Rear half of the insulating frame of a four-pole 2000 A, 690 V circuit breaker. Datum: x from the middle, z up from the rails, y back from the joint.

- Poles: x ±47.5, ±142.5. Each has 60 × 20 mm copper bars leaving rearwards at z 98 and 210.
- Each bar sits on a block with two M8 threads, 20 mm apart, 21 below bar centre. Blocks bear at y 0 (lower) and 31 (upper).
- Transformers, 86.4 × 51.4 × 25.5 mm, ring the lower bars and end at y 45.
- Front half: M6 threads at z 30, x ±184, −95, −2.5, 97.5, and z 294, x 0, ±95, ±193.5; grooves 3.7 wide, 4.5 deep at x 0, ±95, ±188.7.
- Three poles each pull the halves apart with 10 kN in a fault (estimate).
- Phase barriers, 2.8 thick: x 0, ±95.
- Arc chutes: each has two M5 screws down into the top at y 38.5, 25 either side of its pole's middle.
- Side brackets: webs 3 thick, inner faces at x ±201, with a slot at z 131.7 to 147.3 from y −23.5 back, open at the rear.
- Closing spring's frame: 76 wide, reaches back to y 12 at z 23 to 51, under the pole at x 47.5.
- Transformer leads go down into the room under each pole, where a loom runs from room to room.
- 3.5 mm tapping screws, from behind: transformer covers at z 130, 30 either side of each pole's middle; barriers at z 160, 7 towards +x, and z 260, 7 towards −x; back liner at z 305.5, on each pole's middle. Inside: loom ties at z 36, 6 towards −x from each pole's middle. From below: earth bond's clips at x 0, ±95, y 19.
- Arc gas stays in its pole.
- 3,000 a year.

This piece holds live copper beside an arc, so it must insulate, stay stiff when hot and not melt. Glass-filled polyester (BMC) does that, and compression moulding forms all the rooms in one piece.

- **Poles:** chambers 83 mm wide at 95 mm pitch leave partitions of 12 mm. Tongues 4 mm high enter the front half's grooves, so from z 70 to 284 gas finds no straight gap sideways at the joint.
- **Bars:** slots of 60.8 × 20.8 mm, drafted, leave 0.2 to 0.4 mm all round. The walls that take the blocks are 14 mm thick at the upper bars and 19 mm at the lower. The M8 heads are sunk 8 mm, which lets the transformers lie flat behind them.
- **Transformers:** pockets of 87 × 56 mm, 26 mm deep.
- **Joint:** ten M6 screws share 3 × 10 kN, so 3 kN each on average. The fourth pole doesn't pull, so the share is uneven: a screw between two pulling poles takes about a quarter of each one's 10 kN, so 5 kN. An M6 screw of class 8.8 bears 11 kN; the front half's threads must hold the 5 kN too.
- **Thick places:** the rear wall is cored 7 mm deep between ribs, and the upper corners are cored too, since thick BMC cures unevenly.

The model, in build123d:

```python
"""Rear casing. Drawn along y; slides form the sides, top and bottom. The joint lies at y = 185 here, so y is the brief's plus 185."""

from build123d import *

def about(middle, half):
    return middle - half, middle + half


def row(count, pitch, middle=0):
    return [middle + (i - (count - 1) / 2) * pitch for i in range(count)]


SIDES = (-1, 1)
DRAFT, DEEP_DRAFT, COVE = 1, 0.6, 1  # cove: the radius of a moulding's inside corners
INSERTS = {5: (7, 9.5), 6: (8, 12.5), 8: (11, 8.5)}  # by thread: outside, length
INSERT_BOSS = 16.4
POLE_PITCH = 95
POLE_X = row(4, POLE_PITCH)
CASE_HALF, BAND_HALF = 193.5, 203
CASE_BOTTOM, BAND_Z, CASE_TOP = 10, 252, 311
SPLIT = 185
CASE_REAR = 230
CHAMBER_REAR = 216
CHAMBER_HALF, CHAMBER_FLOOR, CELLAR_Z, CELLAR_REAR, TUNNEL_FLOOR, CT_FLOOR, BOLT_SEAT = 41.5, 69, (17, 62), 219, 12.5, 204, 222.4
CASE_BOLTS = [(x, 30) for x in (-184, -POLE_PITCH, *about(POLE_X[2], 50), 184)] + [(x, 294) for x in (-CASE_HALF, *row(3, POLE_PITCH), CASE_HALF)]
LEAD_X, LEAD_Z, LEAD_W = -27, 54, 14  # the channel that takes each transformer's leads and plug into the room under its pole
LOOM_SLOT_Z = (41, 55)
CELLAR_MOUNTS = [(x - 6, 36) for x in POLE_X]
TONGUES, TONGUE_W, TONGUE_H = [(x, (LOOM_SLOT_Z[1] + 2, 284)) for x in row(3, POLE_PITCH)] + [(s * 188.7, (70, 284)) for s in SIDES], 3.4, 4
CORED_CORNER, CORED_CORNERS = (6, 30), [(s * 196.5, 272) for s in SIDES]
REAR_BOND_CLIPS = [(x, 204) for x in row(3, POLE_PITCH)]
PAD_X = 196.5
LUG_Y, LUG_Z, LUG_X = (162, 202), (132, 147), 208
BOLT_HOLE = 9
BACK_LINER_SCREWS = [(x, 305.5) for x in POLE_X]
BAR_W = 60
BAR_T = 20
LOWER_Z = 98
UPPER_Z = 210
ANCHOR_BOLT_X = 10
ANCHOR_BOLT_DROP = 11
ANCHOR_BOLT_SINK, BAR_WALLS = 8, ((UPPER_Z, CHAMBER_REAR, CASE_REAR), (LOWER_Z, SPLIT, CT_FLOOR))  # each bar's height, and both faces of its wall
CT_SCREWS = [(s * 30, 32) for s in SIDES]
BARRIER_X = row(3, POLE_PITCH)
BARRIER_Z = (42, 282)
BARRIER_T = 2.8
BARRIER_GROOVE = 4
BARRIER_EARS = ((7, 160), (-7, 260))
BARRIER_SCREWS = [(x + dx, z) for x in BARRIER_X for dx, z in BARRIER_EARS]
REAR_PANELS, PANEL_DEPTH = ((143, 172), (230, 264), (268, 296)), 7  # cored, with ribs between them
CHUTE_Y = 152.5
CHUTE_SCREWS = [(s * 25, t * 71) for t in SIDES for s in SIDES]
MECH_X = POLE_X[2]
CUT = Mode.SUBTRACT


def uv(p):
    return (p.real, p.imag) if isinstance(p, (complex, int, float)) else tuple(p[:2])


def rect(u, v, radius=0):
    with BuildSketch(mode=Mode.PRIVATE) as sketch:
        with Locations((sum(u) / 2, sum(v) / 2)):
            Rectangle(abs(u[1] - u[0]), abs(v[1] - v[0]))
        if radius:
            fillet(sketch.vertices(), radius)
    return sketch.sketch


def panes(size, *spots, radius=0):
    with BuildSketch(mode=Mode.PRIVATE) as sketch:
        with Locations(*map(uv, spots or [0])):
            RectangleRounded(*size, radius) if radius else Rectangle(*size)
    return sketch.sketch


def discs(d, *spots):
    with BuildSketch(mode=Mode.PRIVATE) as sketch:
        with Locations(*map(uv, spots or [0])):
            Circle(d / 2)
    return sketch.sketch


def outline(*corners):
    """A polygon; a corner's third number is its radius."""
    points = [uv(c) for c in corners]
    clockwise = sum(a[0] * b[1] - b[0] * a[1] for a, b in zip(points, points[1:] + points[:1])) < 0
    with BuildSketch(mode=Mode.PRIVATE) as sketch:
        Polygon(*(points[::-1] if clockwise else points), align=None)
        for corner in corners:
            if isinstance(corner, tuple) and len(corner) == 3:
                fillet(sketch.vertices().sort_by_distance((*corner[:2], 0))[0], corner[2])
    return sketch.sketch


def pad(sketch, axis, start, end, draft=0, mode=Mode.ADD, edge=0):
    """Extrudes a sketch along x (drawn in y, z), y (in x, z) or z (in x, y); draft narrows it towards the end, and edge rounds the end."""
    plane, sense = {"x": (Plane.YZ, 1), "y": (Plane.XZ, -1), "z": (Plane.XY, 1)}[axis]
    solid = extrude(sketch, abs(end - start), dir=(0, 0, 1), taper=draft, mode=Mode.PRIVATE)
    if edge:
        solid = Part([s.fillet(edge, s.edges().group_by(Axis.Z)[-1]) for s in solid.solids()])
    if sense * (end - start) < 0:
        solid = solid.mirror(Plane.XY)
    add([plane.offset(sense * start).location * s for s in solid.solids()], mode=mode)


def pocket(sketch, axis, start, end, draft=0, edge=0):
    pad(sketch, axis, start, end, draft, CUT, edge)


def casing_section():
    right = [(CASE_HALF, CASE_BOTTOM), (CASE_HALF, BAND_Z), (BAND_HALF, BAND_Z + 0.2), (BAND_HALF, CASE_TOP)]
    return outline(*right, *((-x, z) for x, z in right[::-1]))


def chamber(x, floor):
    """A pole's room; its walls swell round the casings' bolts."""
    return rect(about(x, CHAMBER_HALF), (floor, CASE_TOP + 10), 3) - discs(INSERT_BOSS, *CASE_BOLTS)


def cellar(x):
    """The cored room under a pole; under the mechanism it is the closing spring's tunnel."""
    return rect((max(x - CHAMBER_HALF, -178), min(x + CHAMBER_HALF, 178)), (TUNNEL_FLOOR if x == MECH_X else CELLAR_Z[0], CELLAR_Z[1]), 3) - discs(INSERT_BOSS, *CASE_BOLTS)


def rear_rooms(mode=CUT):
    """Behind each pole's chamber and cellar, round the boss of its lower bar, and the transformer loom's slot from cellar to cellar."""
    pad(rect((POLE_X[0], POLE_X[-1]), LOOM_SLOT_Z), "y", SPLIT, CELLAR_REAR, DEEP_DRAFT, mode, 2 * COVE)
    for x in POLE_X:
        pad(chamber(x, 134), "y", SPLIT, CHAMBER_REAR, DEEP_DRAFT, mode)
        pad(cellar(x), "y", SPLIT, CELLAR_REAR, DEEP_DRAFT, mode)
        boss = rect(about(x, BAR_W / 2 + 5), (0, LOWER_Z + BAR_T / 2 + 6), 3)
        pad(rect(about(x, CHAMBER_HALF - 0.5), (CHAMBER_FLOOR, 130), 2) - boss, "y", SPLIT, CT_FLOOR - 8, DRAFT, mode)


def tongues(play):
    """They locate the casings on each other, and keep the arc's gas in its own pole."""
    return sum((rect(about(x, TONGUE_W / 2 + play), (low - play, high + play), 1) for x, (low, high) in TONGUES), Sketch())


def insert_holes(thread, spots, axis, face, way):
    d, length = INSERTS[thread]
    pocket(discs(d, *spots), axis, face, face + way * (length + 1.5))


def anchor_bolts(z):
    return [(x + s * ANCHOR_BOLT_X, z - BAR_T / 2 - ANCHOR_BOLT_DROP) for x in POLE_X for s in SIDES]


def chute_screws(end):
    return [(x + dx, CHUTE_Y + dy) for x in POLE_X for dx, dy in CHUTE_SCREWS if dy * end > 0]


WASHERS = {6: (12, 6.4, 1.6), 8: (16, 8.4, 1.6), 10: (20, 10.5, 2), 12: (24, 13, 2.5)}

with BuildPart() as casing:
    pad(casing_section(), "y", SPLIT, CASE_REAR)
    pad(tongues(0), "y", SPLIT, SPLIT - TONGUE_H, 2)
    rear_rooms()
    # Transformer pockets, the bars' slots and the counterbores of their bolts
    for x in POLE_X:
        pocket(rect(about(x, 43.5), (68, 124), 3), "y", CASE_REAR, CT_FLOOR, DEEP_DRAFT)
        pocket(rect(about(x + LEAD_X, LEAD_W / 2), (LEAD_Z - 5, 72), 2), "y", CASE_REAR, CELLAR_REAR, DRAFT)
    for z, inside, face in BAR_WALLS:
        pocket(panes((BAR_W + 0.8, BAR_T + 0.8), *((x, z) for x in POLE_X)), "y", face, inside, DEEP_DRAFT)
        pocket(discs(WASHERS[8][0] + 1, *anchor_bolts(z)), "y", face, face - ANCHOR_BOLT_SINK, DRAFT)
        pocket(discs(BOLT_HOLE, *anchor_bolts(z)), "y", face - ANCHOR_BOLT_SINK, inside, DEEP_DRAFT)
    pocket(discs(7.2, *CASE_BOLTS), "y", BOLT_SEAT, SPLIT, DEEP_DRAFT)
    pocket(discs(13, *CASE_BOLTS), "y", CASE_REAR, BOLT_SEAT, DRAFT)
    # Cored corners, crossings and panels, and the phase barriers' grooves
    pocket(panes(CORED_CORNER, *CORED_CORNERS), "y", SPLIT, CHAMBER_REAR - 6, DEEP_DRAFT)
    pocket(discs(5, *((x, 128) for x in row(3, POLE_PITCH))), "y", CASE_REAR, SPLIT + 6, DEEP_DRAFT)
    panels = [rect((x + s * 2, x + s * 33), heights, 4) for x in POLE_X for s in SIDES for heights in REAR_PANELS]
    pocket(Sketch() + panels, "y", CASE_REAR, CASE_REAR - PANEL_DEPTH, 2 * DRAFT, 2 * COVE)
    pocket(Sketch() + [rect(about(x, BARRIER_T / 2 + 0.2), BARRIER_Z) for x in BARRIER_X], "y", CASE_REAR, CASE_REAR - BARRIER_GROOVE, DRAFT)
    # Lugs that locate the brackets, and the notch in each rear corner
    for s in SIDES:
        pad(rect((SPLIT, LUG_Y[1]), LUG_Z), "x", s * CASE_HALF, s * PAD_X)
        pad(rect(LUG_Y, LUG_Z), "x", s * PAD_X, s * LUG_X, DRAFT)
        pocket(outline((s * PAD_X, SPLIT), (s * PAD_X, LUG_Y[0]), (s * (PAD_X + 0.4), LUG_Y[0])), "z", *LUG_Z)
        pocket(rect((214, CASE_REAR + 5), (263, 278)), "x", s * BAND_HALF, s * (BAND_HALF - 4), DRAFT)
    pocket(discs(2.9, *BARRIER_SCREWS, *((x + dx, LOWER_Z + dz) for x in POLE_X for dx, dz in CT_SCREWS)), "y", CASE_REAR, CASE_REAR - 12, DEEP_DRAFT)
    pocket(discs(2.9, *BACK_LINER_SCREWS), "y", CASE_REAR, CASE_REAR - 9.5, DEEP_DRAFT)
    # Holes for the tie mounts of the transformer loom and the clips of the earth bond
    pocket(discs(2.9, *CELLAR_MOUNTS), "y", CELLAR_REAR, CELLAR_REAR + 8.5, DEEP_DRAFT)
    pocket(discs(2.9, *REAR_BOND_CLIPS), "z", CASE_BOTTOM, CASE_BOTTOM + 10, DEEP_DRAFT)
    insert_holes(5, chute_screws(1), "z", CASE_TOP, -1)

result = casing.part
```
